- Insulates the winding from the iron in one stator slot; 18,000 a year.
- The slot: 238 long, 19 deep, 14.3 wide at the bore side and 24.5 at the back, with corners of 1.2 at the back. It opens to the bore through a mouth 4 wide.
- Coils are wound in place by a 3.2 mm needle that comes through the mouth after the liner is in. The wire keeps 0.4 from the tooth.
- A flat wedge 13 wide closes the slot afterwards from inside.
- Wanted: 3 mm of surface between winding and bare iron everywhere, also at the ends and at the mouth.
- Converter on 480 V, insulation class 155, resin impregnated.

The liner has to be thin, tough and foldable: PET film, 0.35 thick in all, which goes into the 0.4 that the wire leaves. Class 155 asks for the film between two layers of aramid paper. A steel-rule die cuts the blank, and it is folded hot four times to the slot's shape.

It is 244 long, so 3 stands out at each end of the stack. At the mouth the edges fold in under the tooth shoes as two lips of 3. That leaves an opening of 8.3, enough for the needle in its 4 mm mouth. The 13 mm wedge then lies on both lips and closes the gap. The outer folds have a radius of 0.75 at the lips and, as in the iron, 1.2 at the back, so the liner lies against the slot and doesn't take room from the copper.

The model, in OpenSCAD:

```openscad
// Slot liner.

$fn = 96;

STACK_L = 238;
TEETH = 12;
TOOTH_W = 17;
HALF_PITCH = 180 / TEETH;  // from a slot to its tooth, degrees
SLOT_TIP = 59.5;
SLOT_BACK = 78.5;
SLOT_CORNER = 1.2;
CREEPAGE = 3;  // from the winding to the iron: liners and wedges stand out of the stack, and the liners fold in under the shoes
LINER_T = 0.35;
LINER_L = STACK_L + 2 * CREEPAGE;
LINER_FOLD_R = 0.75;

// Half the width of a slot at that distance along its middle, less an inset from the teeth.
function slot_width(radius, inset = 0) =
    radius * tan(HALF_PITCH) - (TOOTH_W / 2 + inset) / cos(HALF_PITCH);

module corner_pair(x, r, inset) {
    for (side = [-1, 1])
        translate([x, side * slot_width(x, r)])
            circle(r - inset);
}

module slot_outline(inset) {
    hull() {
        corner_pair(SLOT_TIP + LINER_FOLD_R, LINER_FOLD_R, inset);
        corner_pair(SLOT_BACK - SLOT_CORNER, SLOT_CORNER, inset);
    }
}

module liner() {
    linear_extrude(LINER_L)
        difference() {
            slot_outline(0);
            slot_outline(LINER_T);
            translate([SLOT_TIP, 0])  // open between its two lips
                square([4 * LINER_T, 2 * (slot_width(SLOT_TIP) - CREEPAGE)], center = true);
        }
}

liner();
```
